The top cross-member of a wafer frame cassette carries both lifting handles. Please design it for 1,000 a year, in clean-room air with water rinsing.

Datum: centre of its underside; x fore and aft, y across, z up.

- Side walls: inner faces at y ±183. Two M4 screws enter each end 8.5 mm, at x ±29, z 7.
- Handles: hinge axes along x at y ±151, z 8.5. Each is 100 wide and 10 thick, with round heels of radius 5 and legs from x 41 to 50 on both sides. Folded inward, the grip lies between y 94 and 108 and spans the full width.
- Hinge pins: 4 mm dowels, 26 long, two per handle, pressed in from outside. Both ends need holding.
- A cover lies 0.5 below z 0; the next cassette sits at z 15.

Each handle pulls up with 145 N at worst.

The load comes in 32 mm from each end, so the piece needs little depth but must hold four pins at both ends. An extruded 6063-T6 section does this along its whole length: a 3 mm floor, two 2.5 mm walls and two 8 mm ribs, 106 wide and 14 high.

The walls leave 0.5 mm beside each handle. The floor leaves 0.5 mm under the heels. Each pin passes through a wall and 6 mm into a rib, where a blind 3.98 mm hole stops it. The same ribs take the M4 threads, with 2 mm of metal on each side.

The ribs are milled away from y 88 to 118, so that the grips can drop in. That is the weakest section: 145 × 32 = 4,640 N·mm on about 3,090 mm⁴ gives 17 MPa, far below yield.

The side walls close the channel's ends, and without drains it would keep rinse water up to 11 mm deep, some 0.3 litre. So each 2.5 mm wall has three 5 mm drain holes, at y 0 and ±165, because the folded grips part the channel into three. At z 5 the holes reach 0.5 mm below the floor's upper face, and are 3 mm wide at its level. The ribs are whole there, so the section at y 88 to 118 stays the weakest.

CAD program (OpenSCAD, mm):

```openscad
// Bridge.

$fn = 96;

WIDTH = 390;
PLATE_T = 12;
SPAN = WIDTH - 2 * PLATE_T;
M4_TAPPED = [4, 3.3, 12, 15];  // thread, core, thread depth, core depth
BRIDGE_X = 192;
BRIDGE_Z = 167;
BRIDGE_W = 106;
BRIDGE_H = 14;
BRIDGE_WALL = 2.5;
BRIDGE_FLOOR = 3;
RIB_PITCH = 58;
RIB_W = 8;
RIB_GAP_FROM = 88;
RIB_GAP_TO = 118;
BRIDGE_SCREW_Z = BRIDGE_Z + BRIDGE_H / 2;
HANDLE_T = 10;
HEEL_GAP = 0.5;  // between heel and floor
HINGE_Y = 151;
HINGE_Z = BRIDGE_Z + BRIDGE_FLOOR + HEEL_GAP + HANDLE_T / 2;
HINGE_PIN_L = 26;
HINGE_HOLE_D = 3.98;  // reamed in line through the wall and blind into the rib, where the pin bottoms
DRAINS_Y = [-165, 0, 165];  // the folded grips part the channel into three
DRAIN_D = 5;
DRAIN_DEPTH = 4;  // the drill's point clears the wall
DRAIN_Z = BRIDGE_FLOOR - 0.5 + DRAIN_D / 2;  // cuts 0.5 into the floor, so that no water stands behind the wall
BRIDGE_SCREWS = [for (s = [-1, 1]) [BRIDGE_X + s * RIB_PITCH / 2, BRIDGE_SCREW_Z]];
eps = 0.01;

// A blind hole, from z = 0 down.
module blind_hole(d, depth) {
    translate([0, 0, -depth])
        cylinder(d = d, h = depth + eps);
}

// A blind tapped hole, from z = 0 down.
module tapped_hole(thread, core, thread_depth, core_depth) {
    blind_hole(thread, thread_depth);
    blind_hole(core, core_depth);
}

// The extruded section, in x and z.
module bridge_section() {
    // The die rounds its corners to R0.4
    wall = BRIDGE_W / 2 - BRIDGE_WALL;
    rib = (RIB_PITCH - RIB_W) / 2;
    half = [
        [BRIDGE_W / 2, 0], [BRIDGE_W / 2, BRIDGE_H], [wall, BRIDGE_H], [wall, BRIDGE_FLOOR],
        [rib + RIB_W, BRIDGE_FLOOR], [rib + RIB_W, BRIDGE_H], [rib, BRIDGE_H], [rib, BRIDGE_FLOOR]
    ];
    polygon(concat(half, [for (i = [len(half) - 1 : -1 : 0]) [-half[i][0], half[i][1]]]));
}

module bridge() {
    difference() {
        rotate([90, 0, 0])
            linear_extrude(height = SPAN, center = true)
                bridge_section();

        // The ribs are cut away for the grips
        for (x = [-1, 1] * RIB_PITCH / 2, s = [-1, 1])
            translate([x - RIB_W / 2 - eps, s * (RIB_GAP_FROM + RIB_GAP_TO) / 2 - (RIB_GAP_TO - RIB_GAP_FROM) / 2, BRIDGE_FLOOR])
                cube([RIB_W + 2 * eps, RIB_GAP_TO - RIB_GAP_FROM, BRIDGE_H]);

        for (s = [-1, 1]) {
            for (p = BRIDGE_SCREWS)
                translate([p[0] - BRIDGE_X, s * SPAN / 2, p[1] - BRIDGE_Z])
                    rotate([-s * 90, 0, 0])
                        tapped_hole(M4_TAPPED[0], M4_TAPPED[1], M4_TAPPED[2], M4_TAPPED[3]);
            for (y = [-HINGE_Y, HINGE_Y])
                translate([s * BRIDGE_W / 2, y, HINGE_Z - BRIDGE_Z])
                    rotate([0, s * 90, 0])
                        blind_hole(HINGE_HOLE_D, HINGE_PIN_L);
            for (y = DRAINS_Y)
                translate([s * BRIDGE_W / 2, y, DRAIN_Z])
                    rotate([0, s * 90, 0])
                        blind_hole(DRAIN_D, DRAIN_DEPTH);
        }
    }
}

bridge();
```
